Pivot on one side of a tilting camera head. A servo inside the head turns against it, so it must stand still in the fork's arm. Positions run along the tilt axis from the head's centre.

- Servo output: 21-tooth spline, 4.8 mm diameter, from 20.8 to 24.3, with an M2.5 thread in its end.
- Bronze bush in the head: 8 mm bore, 24.5 to 34.5. It must be sealed here with an O-ring of 6 mm bore and 1 mm cord.
- Fork arm: 35 to 38.04, with a 10 mm hole that has two flats 8.35 mm apart.
- 0.22 N m at most; it also bears half the head's weight.
- The assembly is tightened from outside the arm.
- IP67. 150 a year.

The shaft is a plain bearing, a seal seat and a key at once. I turn it from 303 stainless, which runs well in bronze and stands the wet.

The journal is 7.96 mm in the 8 mm bush. A groove of 6.4 mm diameter near the bush's middle leaves 0.8 mm for the 1 mm cord, a squeeze of a fifth: enough to seal without loading a small servo much.

In the arm the shaft grows to 9.8 mm with two flats 8.2 mm apart, which hold it against the servo's torque. With 0.15 mm of play they alone would let it rock by 1.6 degrees each way, so it is also glued into the arm. A 12 mm head outside stops it from pulling through.

The inner end is bored to 4.2 mm, 5 mm deep, and broached there for the spline over 3.8 mm. A 2.9 mm hole runs through the rest, so one long M2.5 screw from outside draws the shaft onto the servo. This hole leads past the O-ring into the head, so a bonded sealing washer goes under the screw's head.

The part in OpenSCAD (millimetres):

```openscad
// Tilt shaft. Its inner end is broached for the 21T micro servo spline.

$fn = 96;

CLEAR = 2.9;  // M2.5 screw
SLIP = 0.04;  // comes off the shaft of a slip or running fit
LEAD = 0.3;  // lead-in chamfer
PLATE = 3.04;
MICRO_SPLINE = [4.8, 21, 3.5];  // diameter, teeth, depth
COLLAR = 0.5;
ARM_X = 35;
PIVOT_D = 8;
PIVOT_SEAT = 10;
PIVOT_FLATS = 8.2;
PIVOT_RING_X = 30;
MICRO_X = -20.3;
HEAD_D = 12;
BORE_D = 4.2;
BORE_DEPTH = 5;

PIVOT_GROOVE = [6.4, PIVOT_RING_X - 0.75, PIVOT_RING_X + 0.75];  // O-ring 6 x 1
TILT_SHAFT_X = [COLLAR - MICRO_X, ARM_X + PLATE + 1.5];

eps = 0.01;

function polar(radius, angle) = radius * [cos(angle), sin(angle)];

// Revolves a closed outline of [diameter, z] about Z.
module spin(points) {
    rotate_extrude()
        polygon([for (p = points) [p[0] / 2, p[1]]]);
}

module turned_shaft() {
    d = PIVOT_D - SLIP;
    head = ARM_X + PLATE;
    spin([
        [0, TILT_SHAFT_X[0]],
        [d - 2 * LEAD, TILT_SHAFT_X[0]],
        [d, TILT_SHAFT_X[0] + LEAD],
        [d, PIVOT_GROOVE[1]],
        [PIVOT_GROOVE[0], PIVOT_GROOVE[1]],
        [PIVOT_GROOVE[0], PIVOT_GROOVE[2]],
        [d, PIVOT_GROOVE[2]],
        [d, head],
        [HEAD_D - 2 * LEAD, head],
        [HEAD_D, head + LEAD],
        [HEAD_D, TILT_SHAFT_X[1] - LEAD],
        [HEAD_D - 2 * LEAD, TILT_SHAFT_X[1]],
        [0, TILT_SHAFT_X[1]]
    ]);
}

// The seat in the arm plate, with a flat on either side.
module seat() {
    translate([0, 0, ARM_X])
        linear_extrude(PLATE + eps)
            intersection() {
                circle(d = PIVOT_SEAT - 0.2);
                square([PIVOT_FLATS, 2 * PIVOT_SEAT], center = true);
            }
}

module spline_outline(spline, play = 0) {
    r = (spline[0] + play) / 2;
    teeth = spline[1];
    polygon([
        for (k = [0 : teeth - 1], half = [0, 1])
            polar(r - 0.3 * half, 360 * (k + half / 2) / teeth)
    ]);
}

difference() {
    union() {
        turned_shaft();
        seat();
    }
    translate([0, 0, TILT_SHAFT_X[0] - eps]) {
        cylinder(d = BORE_D, h = BORE_DEPTH + eps);
        cylinder(d = CLEAR, h = TILT_SHAFT_X[1] - TILT_SHAFT_X[0] + 2 * eps);
        linear_extrude(MICRO_SPLINE[2] + 0.3 + eps)
            spline_outline(MICRO_SPLINE, SLIP);
    }
}
```
